A paper roll of up to 150 g, with a core bore of 12 mm or more, turns on this spindle in a portable printer, and the user lifts it out to change narrow rolls. It lies across a paper well whose side walls stand 40.5 each way from the paper's middle, in two open-topped seats 8 wide that are sunk into these walls; the seats' end walls stand 42.1 left and 44.4 right of the paper's middle. Two discs 2.8 thick slide along it to guide a roll 57.5 wide: each has a 10.2 bore, a key 2.2 wide that reaches to 0.9 from the axis and spans 0.35 to one side of the centre plane and 1.85 to the other, and a sprung tooth with 58 degree flanks, 42 degrees round from the key on the side away from its offset. The discs must catch in steps of 1.5 or less, and the user must be able to set both alike by eye. Yearly need: 50,000.

The discs' bore sets a body of 10, which passes a 12 mm core freely. Both ends are reduced to 7.5 for the seats. At 86.2 overall it floats 0.3 between the end walls. The right end tapers to a small off-centre nose.

I mould it in ABS, parted along its axis, so that it needs no slides. One half forms twelve pockets and the scale, the other the key's groove and the notches. The pockets core out a bar that would otherwise be 10 thick and sink; 1.6 is left between them and the groove.

The groove is 2.5 wide and off the middle, so a disc goes on one way only. Notches 1 deep and 1.4 apart are placed so that a matching pair leaves 58.2 between the discs for a roll of 57.5. Marks at every millimetre, longer at every fifth, count outward from the middle, so both discs can be set alike.

CAD program (CadQuery, mm):

```python
"""Roll spindle."""

import math
import cadquery as cq

SIDES = (-1, 1)
DRAFT = 1
SPINDLE_D = 10
SPINDLE_HALF = 40
SPINDLE_FLAT = 4.7
JOURNAL_D, JOURNAL_ENDS = 7.5, (-42, 44.2)  # a stub on the left, a slanted nose on the right
NOSE_START, NOSE_D, NOSE_OFFSET = 41.3, 2.6, -1.3
POCKETS, POCKET_PITCH, POCKET_W = 12, 6.4, 3
MARKS, MARK = 39, (43, 0.2, 1.4)  # millimetre marks each way from the middle; their angle, depth and length
TICK_PITCH, TICK = 5, (50, 0.3, 4)
RACK_PITCH, RACK_DEPTH, RACK_FLANK, RACK_ANGLE = 1.4, 1, 58, 222  # the pawls' notches, underneath; a matching pair leaves 58.2 for a roll of 57.5
DISC_X = 27.7
KEYWAY = (-0.5, 2)
KEYWAY_FLOOR = 0.8


def pad(x, y, z):
    """A block from z[0] to z[1], narrowing on the way."""
    return (
        cq.Workplane("XY", origin=((x[0] + x[1]) / 2, (y[0] + y[1]) / 2, z[0]))
        .rect(x[1] - x[0], y[1] - y[0])
        .extrude(z[1] - z[0], taper=DRAFT)
    )


def groove(angle, depth, length=7):
    """A V-groove across the spindle, so many degrees round from its pockets; its ends lie along the pull."""
    r, a = SPINDLE_D / 2, math.radians(angle)
    half, y = (depth + 0.1) / math.tan(math.radians(RACK_FLANK)), r * math.sin(a)
    return (
        cq.Workplane("XZ")
        .polyline([(0, r - depth), (half, r + 0.1), (-half, r + 0.1)])
        .close()
        .extrude(5, both=True)
        .rotate((0, 0, 0), (1, 0, 0), -angle)
        .intersect(cq.Workplane("XY").box(5, length * abs(math.cos(a)), 20).translate((0, y, 0)))
    )


def along(tool, xs):
    """Copies of a tool at the given places along the spindle."""
    return cq.Workplane("XY").pushPoints([(x, 0) for x in xs]).eachpoint(lambda loc: tool.val().moved(loc))


r, journal, (left, right) = SPINDLE_D / 2, JOURNAL_D / 2, JOURNAL_ENDS
shoulder = [(SPINDLE_HALF - 0.4, r), (SPINDLE_HALF, r - 0.4), (SPINDLE_HALF, journal)]
notches = [s * x for s in SIDES for k in range(-30, 30) if 0.7 < (x := DISC_X + k * RACK_PITCH) < SPINDLE_HALF - 1]
mark, tick, notch = groove(*MARK), groove(*TICK), groove(RACK_ANGLE, RACK_DEPTH)

nose = (
    cq.Workplane("YZ", origin=(NOSE_START, 0, 0))
    .circle(JOURNAL_D / 2)
    .workplane(offset=right - NOSE_START)
    .center(NOSE_OFFSET, 0)
    .circle(NOSE_D / 2)
    .loft()
)
pocket = (
    cq.Workplane("XY", origin=(0, 0, r))
    .placeSketch(cq.Sketch().rect(POCKET_PITCH - 1.2, POCKET_W).vertices().fillet(0.4))
    .extrude(0.8 - r, taper=DRAFT)
)

spindle = (
    cq.Workplane("XY")
    .polyline([
        (left, 0), (left, journal - 0.3), (left + 0.3, journal),
        *[(-x, y) for x, y in shoulder[::-1]], *shoulder,
        (NOSE_START, journal), (NOSE_START, 0),
    ])
    .close()
    .revolve(360, (0, 0, 0), (1, 0, 0))
    .union(nose)
    .cut(along(pocket, [(k - (POCKETS - 1) / 2) * POCKET_PITCH for k in range(POCKETS)]))
    .cut(pad((-50, 50), (SPINDLE_FLAT - 0.1, r + 1), (r, 0)))
    .cut(pad((-50, 50), KEYWAY, (-r, -KEYWAY_FLOOR)))
    .cut(along(mark, [x for x in range(-MARKS, MARKS + 1) if x % TICK_PITCH]))
    .cut(along(tick, [x for x in range(-MARKS, MARKS + 1) if x % TICK_PITCH == 0]))
    .cut(along(notch, notches))
)

result = spindle
```
